On each side of a hand truck this strut holds the axle off the upright rail, together with a second strut that slopes down to the rail's foot. The axle is a 15.9 mm bar, 137 mm behind the rail's axis. The strut's centreline meets that axis 169 mm higher than the axle. The rail is a 30 mm tube. A collar washer on the axle, with its inner face 12.5 mm outboard of the rail's axis, is fixed to the strut, and the tyre's side starts 20 mm outboard. The strut carries up to 980 N of compression as the truck is tipped back. The wheel's 980 N acts 64 mm outboard of it, so the axle also tries to bend it sideways with up to 63 N m. Outdoor use; 40,000 a year.

Compression hardly matters: 980 N on about 91 mm² is 11 MPa. The sideways moment decides the section.

I use S355 rectangular tube, 25 x 10 x 1.5 mm, with the 25 mm side along the axle. The strut slopes at 51 degrees, so if it took the whole 63 N m, 49 N m would bend it and 39 N m would twist it. That makes about 99 MPa of bending and 66 MPa of shear, roughly 150 MPa combined, and the axle and the lower strut take their share.

The 25 mm width also brings the outer face to the collar and leaves about 7 mm to the tyre.

Both ends are coped. The lower end cradles the axle in a shallow hollow, so the axle rests on metal and is welded along both faces. The upper end wraps the back of the rail. A 3 mm vent, 80 mm from the axle, serves the welding.

The model, in FreeCAD:

```python
"""Upper stay."""

import FreeCAD as App
import Part
from FreeCAD import Vector
from math import cos, radians

TUBE_D = 30
BOX_WALL = 1.5
BOX_R = 2.5
VENT_D, VENT_AT = 3, 80  # in the underside of each tube that is welded shut
BAR_W = 25
BAR_T = 10
AXLE_X = 137
AXLE_D = 5 / 8 * 25.4  # bright bar, which slides into the 16 mm bearings unmachined
STAY_RISE = 51
STAY_START, STAY_END = 6.5, 9.5  # sawn so far from the axes of axle and rail, then coped


def rounded_bar(w, h, length, radius):
    bar = Part.makeBox(w, h, length, Vector(-w / 2, -h / 2, 0))
    upright = [e for e in bar.Edges if abs(e.tangentAt(e.FirstParameter).z) > 0.99]
    return bar.makeFillet(radius, upright)


def box_section(w, h, length):
    outer = rounded_bar(w, h, length, BOX_R)
    inner = rounded_bar(w - 2 * BOX_WALL, h - 2 * BOX_WALL, length, BOX_R - BOX_WALL)
    return outer.cut(inner)


def rail_from_stay(slope):
    """Where the rail lies, seen from a stay that runs along z from the axle."""
    return App.Placement(
        Vector(0, 0, AXLE_X / cos(radians(slope))),
        App.Rotation(Vector(0, 1, 0), 90 - slope),
    )


rail = rail_from_stay(STAY_RISE)
saw_cut = Part.makeBox(
    2 * STAY_END, 2 * BAR_W, 4 * TUBE_D, Vector(-STAY_END, -BAR_W, -2 * TUBE_D)
)
saw_cut.Placement = rail
cope = Part.makeCylinder(
    TUBE_D / 2, 4 * TUBE_D, Vector(0, 0, 2 * TUBE_D), Vector(0, 0, -1)
)
cope.Placement = rail
vent = Part.makeCylinder(VENT_D / 2, BAR_T, Vector(0, 0, VENT_AT), Vector(-1, 0, 0))
axle = Part.makeCylinder(AXLE_D / 2, 2 * BAR_W, Vector(0, BAR_W, 0), Vector(0, -1, 0))

result = (
    box_section(BAR_T, BAR_W, rail.Base.z)
    .translated(Vector(0, 0, STAY_START))
    .cut(saw_cut)
    .cut(cope)
    .cut(vent)
    .cut(axle)
)
Part.show(result)
```
